This is one leg of a small classroom floor-wiping robot. It swings on a hinge, carries the gearmotor and rests on a sponge. Measure x from the hinge axis towards the tip.

- x = 0: steel hinge pin, 7.9 mm, with a 22.2 mm washer below and a 15.9 mm collar above.
- x = 44.5: toggle switch with a 6.35 mm threaded bush. Its nuts can grip up to 5 mm.
- x = 108: gearmotor hanging below, case top against the leg. A boss 12 mm across and 1.6 mm high surrounds its shaft. Its lug holes are at x = 73.7 and 122.2, y = ±5.
- x = 158 and 247: battery holder and sponge, strapped round the leg.
- Inch scales from the hinge end to 12 inches, sixteenths on one edge and eighths on the other. The motor shaft is at 5 inches.
- A 15 N push down anywhere must not bend it for good. It is held up at the hinge and about 260 mm out.
- 20 a year, indoors.

The push sets the thickness. The motor's boss needs a 12.7 mm hole, which leaves 15.9 mm of a 28.6 mm strip. There 15 N gives 15 × 108 × 152/260 = 947 N mm. On 1.5 mm sheet the section is 15.9 × 1.5²/6 = 6.0 mm³, so the stress is 159 MPa, against about 276 at yield for 6061-T6. The switch nuts still grip that thickness.

I laser-cut the outline and holes and engrave the scales on the same machine, 0.3 mm deep. The 5 inch mark is 10.5 mm long and would cross all the metal beside the motor hole, taking the stress to about 248 MPa, so the marks stop short of that hole on both sides.

The hinge hole is 8.2 mm and the switch hole 6.6. Four 3.2 mm holes over the lugs take cable ties. Two of them meet the 5 1/2 inch marks, where the push gives about 166 MPa. The end beyond the hinge is 19 mm long, which puts the shaft at 5 inches. Brushing breaks the outer edges by 0.3 mm.

CAD program (CadQuery, mm):

```python
"""Drive arm."""

import math
import cadquery as cq

INCH = 25.4
ARM_LENGTH, ARM_WIDTH, ARM_THICK = 12 * INCH, 28.6, 1.5
ARM_CORNER, ARM_EDGE = 1, 0.3  # the corners are rounded, and the cut edges are broken by brushing
ARM_TAIL = 19  # from the holed end to the hinge
LINK = 5 * INCH - ARM_TAIL  # from the hinge to the motor's shaft
SWITCH_AT = 2.5 * INCH - ARM_TAIL
TICK_WIDTH, TICK_DEPTH = 0.3, 0.3
TICK_LENGTHS = {16: 10.5, 8: 9, 4: 7.5, 2: 5.5, 1: 3.5}  # by the sixteenths from one such tick to the next
SCALES = [(-1, 1), (1, 2)]  # edge, and sixteenths a division
TICK_AT_SERVO = 0
SHAFT_HOLE, TIE_HOLE, SWITCH_HOLE = 12.7, 3.2, 6.6
PIVOT_HOLE = 8.2
CASE_FRONT = 10.2
CASE_BACK = -30.3
LUG_XS, LUG_Y = (CASE_BACK - 4, CASE_FRONT + 4), 5


def ticks(hole, longest):
    """x, edge and length of each division of an arm's two scales. Beside the hole at LINK none is longer than longest."""
    marks = [(n * INCH / 16 - ARM_TAIL, edge, TICK_LENGTHS[math.gcd(n, 16)]) for edge, step in SCALES for n in range(step, 12 * 16, step)]
    marks = [(x, edge, min(length, longest) if abs(x - LINK) < hole / 2 + TICK_WIDTH else length) for x, edge, length in marks]
    return [mark for mark in marks if mark[2]]


DRIVE_HOLES = [(0, 0, PIVOT_HOLE), (SWITCH_AT, 0, SWITCH_HOLE), (LINK, 0, SHAFT_HOLE), *[(LINK + x, y, TIE_HOLE) for x in LUG_XS for y in (-LUG_Y, LUG_Y)]]
DRIVE_TICKS = ticks(SHAFT_HOLE, TICK_AT_SERVO)
holes = DRIVE_HOLES
marks = DRIVE_TICKS

ruler = (
    cq.Workplane("XY", origin=(-ARM_TAIL, 0, 0))
    .box(ARM_LENGTH, ARM_WIDTH, ARM_THICK, centered=(False, True, False))
    .edges("|Z")
    .fillet(ARM_CORNER)
    .faces("|Z")
    .edges()
    .chamfer(ARM_EDGE)
)

top = cq.Workplane("XY", origin=(0, 0, ARM_THICK))
for x, y, d in holes:
    ruler = ruler.copyWorkplane(top).pushPoints([(x, y)]).hole(d)
for length in TICK_LENGTHS.values():
    ruler = (
        ruler.copyWorkplane(top)
        .pushPoints([(x, edge * (ARM_WIDTH - length) / 2) for x, edge, long in marks if long == length])
        .rect(TICK_WIDTH, length)
        .cutBlind(-TICK_DEPTH)
    )

result = ruler
```
